- Holds a sensor distributor box above the fixed end of a cable chain, where fitters can see its lamps and reach its plugs.
- Datum: front side and top of the chain's trough, a flat base 20 mm thick. Its front wall stands on that top, flush with the front side and 36 mm high.
- Fixing: a T-slot along the trough's front side, 10 mm below the top, with M5 nuts.
- The chain lies behind that side, from 5 to 145 mm back, and its top is 58 mm above the trough. It is closed, and this end of it never moves.
- Box: 126 x 42 x 21 mm, 130 g, held from above by two M3 screws 112 mm apart.
- A carriage mast sweeps past 22 mm in front of the trough; screw heads count.
- Leads leave the box toward the back and must not drop into the chain.
- Loads: the box, its plugs, and a fitter's hand pressing a plug home.
- Quantity 150 a year; dry hall.

The box must sit over the chain but can only be fixed in front of it, so the bracket is a leg with a shelf turned back over the top. It is cut by laser from 3 mm stainless 304 and bent; no coating is needed.

The leg stands flat on the trough's side. With 3 mm of sheet and a 5 mm screw head it reaches 8 mm forward, and the mast passes 14 mm clear.

The shelf's top is 76 mm above the trough, so its underside clears the chain by 15 mm. The box lies on the flat between the bends. Its two M3 threads are cut straight into the sheet.

The back edge turns up to 24 mm above the shelf. Leads that run straight back pass over this lip, and it stiffens the free edge against a hand pressing on the plugs. The chain reaches 88 mm further back than the lip, so a slack lead can sag onto it, but there it rests on closed links that stand still.

The bracket is 136 mm wide, a little more than the box. Three M5 screws, 47 mm apart, spread the pull along the slot.

The model, in FreeCAD:

```python
"""Distributor bracket. x counts from its middle, y toward the back, z upward; the trough's front side is at y = -175 and its top at z = 160."""

import FreeCAD as App
import Part
from FreeCAD import Vector

NY = Vector(0, -1, 0)
NZ = Vector(0, 0, -1)
SIDES = (-1, 1)
CLEARANCE = {3: 3.4, 4: 4.5, 5: 5.5, 6: 6.6, 8: 9, 10: 11}
TROUGH_Y = -100
TROUGH_WIDTH = 150
TROUGH_Z = 140
TROUGH_THICK = 20
PERCH_HALF = 68
PERCH_THICK = 3
PERCH_TOP = 236
PERCH_DEPTH = 55
PERCH_LIP = 24
PERCH_SCREWS = (-47, 0, 47)
BOX_Y = -150
BOX_SCREW_X = 56


def drilled(d, depth, along, points):
    return [Part.makeCylinder(d / 2, depth, point, along) for point in points]


def rounded(shape, corners, radius):
    """Round the bends that run along x through the given (y, z) corners."""
    edges = [e for e in shape.Edges
             if any((e.CenterOfMass - Vector(0, y, z)).Length < 0.01 for y, z in corners)]
    return shape.makeFillet(radius, edges)


PERCH_Y = TROUGH_Y - TROUGH_WIDTH / 2
PERCH_SCREW_Z = TROUGH_Z + TROUGH_THICK / 2

front = PERCH_Y - PERCH_THICK
bottom = TROUGH_Z + 1
under = PERCH_TOP - PERCH_THICK
lip_front = PERCH_Y + PERCH_DEPTH - PERCH_THICK / 2
lip_back = lip_front + PERCH_THICK
lip_top = PERCH_TOP + PERCH_LIP

profile = [(front, bottom), (front, PERCH_TOP), (lip_front, PERCH_TOP), (lip_front, lip_top),
           (lip_back, lip_top), (lip_back, under), (PERCH_Y, under), (PERCH_Y, bottom)]
points = [Vector(-PERCH_HALF, y, z) for y, z in profile]
perch = Part.Face(Part.makePolygon(points + points[:1])).extrude(Vector(2 * PERCH_HALF, 0, 0))

# Inside and outside of the two bends
perch = rounded(perch, [(PERCH_Y, under), (lip_front, PERCH_TOP)], PERCH_THICK)
perch = rounded(perch, [(front, PERCH_TOP), (lip_back, under)], 2 * PERCH_THICK)

PERCH_HOLES = (drilled(CLEARANCE[5], PERCH_THICK, NY, [Vector(x, PERCH_Y, PERCH_SCREW_Z) for x in PERCH_SCREWS])
               + drilled(3, PERCH_THICK, NZ, [Vector(s * BOX_SCREW_X, BOX_Y, PERCH_TOP) for s in SIDES]))

result = perch.cut(PERCH_HOLES)
Part.show(result)
```
